A gel imager's dark chamber needs its front, sloping roof and top; 1,500 a year. Heights are from the chassis floor, depths forward from the rear bulkhead. The two side walls have outward flanges, from 279 to 310 mm across, with M3 nuts at ±150 mm: on each side three along the slope, 146.2, 220.5 and 294.7 mm high, and one on the level top, 55 mm forward. Their edges rise 129.5 mm in front, at 310.5 mm, climb at 45° to 315 mm, and run level for the last 125 mm. The bulkhead's top lip hangs at 318 mm and reaches 18 mm forward. A 160 x 130 x 5 mm mirror of 260 g goes under the slope with four M4 clips, its reflecting face crossing the light axis at 270 mm high, 163 mm forward. The drawer passes a plastic throat in front, 275 mm wide, from 20 to 110 mm high, with its upper corners cut off. Round it a 3 mm wide foam ring presses with about 40 N, and four M4 screws arrive at ±125 x 12 and ±100 x 119 mm. Two M3 screws come up through the chassis floor at ±80 mm, 299.5 mm forward. No light may enter.

Darkness decides the construction: front, roof and top are one 2 mm sheet of DC01, laser-cut and bent, so only the outer edges need sealant, along with the two bend reliefs beside the tab at the foot. These are open notches 2 mm wide and 6 mm high, and must be filled or they let light in. Matt black powder keeps stray light down.

Two 45° bends follow the side walls, and the full 310 mm width covers their flanges. The slope's inner face lies so that a 5 mm mirror bonded flat on it has its reflecting face on the light axis; no bracket is needed.

The drawer opening is 0.5 mm larger all round than the throat's, which still leaves 2.5 mm of the foam ring bearing on steel. A 20 mm tab at the foot turns back onto the chassis floor.

At the rear the sheet stops 2.5 mm before the bulkhead, clear of its bend radius. The lip above overlaps it by 15.5 mm, so light has no straight way in before sealant fills the joint. Clinch nuts take the throat's screws, the mirror's clips and the floor screws, since 2 mm of sheet holds too little thread.

The model, in FreeCAD:

```python
"""Chamber hood. The chassis floor is at z = 20 and the bulkhead's front face at y = 355; y grows toward the rear."""

from math import sin, tan

import FreeCAD as App
import Part
from FreeCAD import Vector

FLANGE_BACK = 42.5
APERTURE = ((137.5, 40, 4), (137.5, 114.5, 4), (125.5, 130, 4))  # the throat's opening: x, z and radius of the corners on one side
SHEET = 2
BEND = 2
RELIEF = 2
TAB = 20
FLOOR_Z, FRONT_Y, ROOF_Z, REAR_Y = 20, FLANGE_BACK + SHEET, 335, 355
CHASSIS_X = 155
SEAM_X = 150
TAB_X = 122
TAB_SCREW_X = 80
TAB_SCREW = 11
ROOF_Y = 188.5
ROOF_RUN = 105
SEAM_BORE = 3.8
MIRROR, MIRROR_AT, CLIP_AT, CLIP_REACH = (160, 130, 5), -12, (40, 20), 7

ROOF_UP = Vector(0, 1, 1).normalize()
ROOF_OUT = Vector(0, -1, 1).normalize()


def both(*points):
    return [(side * u, v) for side in (1, -1) for u, v in points]


def roof_places(points):
    """Places on the outside of the mirror roof, as points and outward directions."""
    origin = Vector(0, ROOF_Y, ROOF_Y + ROOF_RUN) + ROOF_OUT * SHEET
    return [(origin + Vector(u, 0, 0) + ROOF_UP * v, ROOF_OUT) for u, v in points]


HOOD_SCREWS = roof_places(both((SEAM_X, -180), (SEAM_X, -75), (SEAM_X, 30)))
HOOD_SCREWS += [(Vector(x, y, ROOF_Z + SHEET), Vector(0, 0, 1)) for x, y in both((SEAM_X, 300))]
CLIP_POINTS = both((CLIP_AT[0], MIRROR_AT - MIRROR[1] / 2 - CLIP_REACH), (MIRROR[0] / 2 + CLIP_REACH, CLIP_AT[1]))
CLINCH = {3: 4.2, 4: 5.4}
NUTS = {
    3: [(Vector(x, y, FLOOR_Z + SHEET), Vector(0, 0, 1)) for x, y in both((TAB_SCREW_X, FRONT_Y + TAB_SCREW))],
    4: [(Vector(x, FRONT_Y, z), Vector(0, 1, 0)) for x, z in both((125, 32), (100, 139))] + roof_places(CLIP_POINTS),
}


def outline(corners):
    """Face through the corners, each a point and its radius."""
    ends, arcs = [], []
    for i, (p, r) in enumerate(corners):
        if not r:
            ends.append((p, p))
            arcs.append(None)
            continue
        last = (corners[i - 1][0] - p).normalize()
        following = (corners[(i + 1) % len(corners)][0] - p).normalize()
        half = last.getAngle(following) / 2
        start, end = p + last * (r / tan(half)), p + following * (r / tan(half))
        middle = p + (last + following).normalize() * (r / sin(half) - r)
        ends.append((start, end))
        arcs.append(Part.Arc(start, middle, end).toShape())
    edges = []
    for i, arc in enumerate(arcs):
        edges.append(Part.LineSegment(ends[i - 1][1], ends[i][0]).toShape())
        if arc:
            edges.append(arc)
    return Part.Face(Part.Wire(edges))


def holes(spots, d, depth=8):
    """Cylinders from 1 above each place to depth below it."""
    return [Part.makeCylinder(d / 2, depth + 1, at + out, out * -1) for at, out in spots]


def nut_holes():
    return [hole for d, spots in NUTS.items() for hole in holes(spots, CLINCH[d], SHEET + 1)]


def aperture(grow=0):
    points = [*APERTURE, *((-u, v, r) for u, v, r in APERTURE[::-1])]
    face = outline([(Vector(u, FRONT_Y + 1, v), r) for u, v, r in points])
    return face.makeOffset2D(grow) if grow else face


def strip(x, points, width):
    """Sheet bent along the middle line through points (y, z), reaching width along X from x."""
    middle = [Vector(x, y, z) for y, z in points]
    ways = [(b - a).normalize() for a, b in zip(middle, middle[1:])]
    normals = [Vector(1, 0, 0).cross(way) for way in ways]
    left, right = [], []
    for i, p in enumerate(middle):
        before, after = normals[max(i - 1, 0)], normals[min(i, len(normals) - 1)]
        shift = (before + after) * (SHEET / 2 / (1 + before.dot(after)))
        if i in (0, len(middle) - 1):
            radii = (0, 0)
        elif before.dot(ways[i]) > 0:
            radii = (BEND, BEND + SHEET)
        else:
            radii = (BEND + SHEET, BEND)
        left.append((p + shift, radii[0]))
        right.append((p - shift, radii[1]))
    return outline(left + right[::-1]).extrude(Vector(width, 0, 0))


def flange():
    """Relief and leg of the flange at the floor."""
    deep, mid = SHEET + BEND + RELIEF, SHEET / 2
    y = FRONT_Y - SHEET
    relief = Part.makeBox(2 * (TAB_X + RELIEF), SHEET + 2, deep + 1, Vector(-TAB_X - RELIEF, y - 1, FLOOR_Z - 1))
    leg = strip(-TAB_X, [(y + mid, FLOOR_Z + deep), (y + mid, FLOOR_Z + mid), (y + TAB, FLOOR_Z + mid)], 2 * TAB_X)
    return relief, leg


def make_hood():
    """The chamber's front wall, mirror roof and top."""
    mid, wall_y = SHEET / 2, FRONT_Y - SHEET / 2
    run = ROOF_RUN + mid * 2 ** 0.5
    hood = strip(-CHASSIS_X, [(wall_y, FLOOR_Z), (wall_y, wall_y + run), (ROOF_Z + mid - run, ROOF_Z + mid), (REAR_Y - BEND - 0.5, ROOF_Z + mid)], 2 * CHASSIS_X)
    relief, leg = flange()
    hood = hood.cut(relief).fuse(leg).removeSplitter()
    mouth = aperture(0.5).extrude(Vector(0, -4, 0))
    return hood.cut([mouth, *holes(HOOD_SCREWS, SEAM_BORE), *nut_holes()]).removeSplitter()


result = make_hood()
Part.show(result)
```
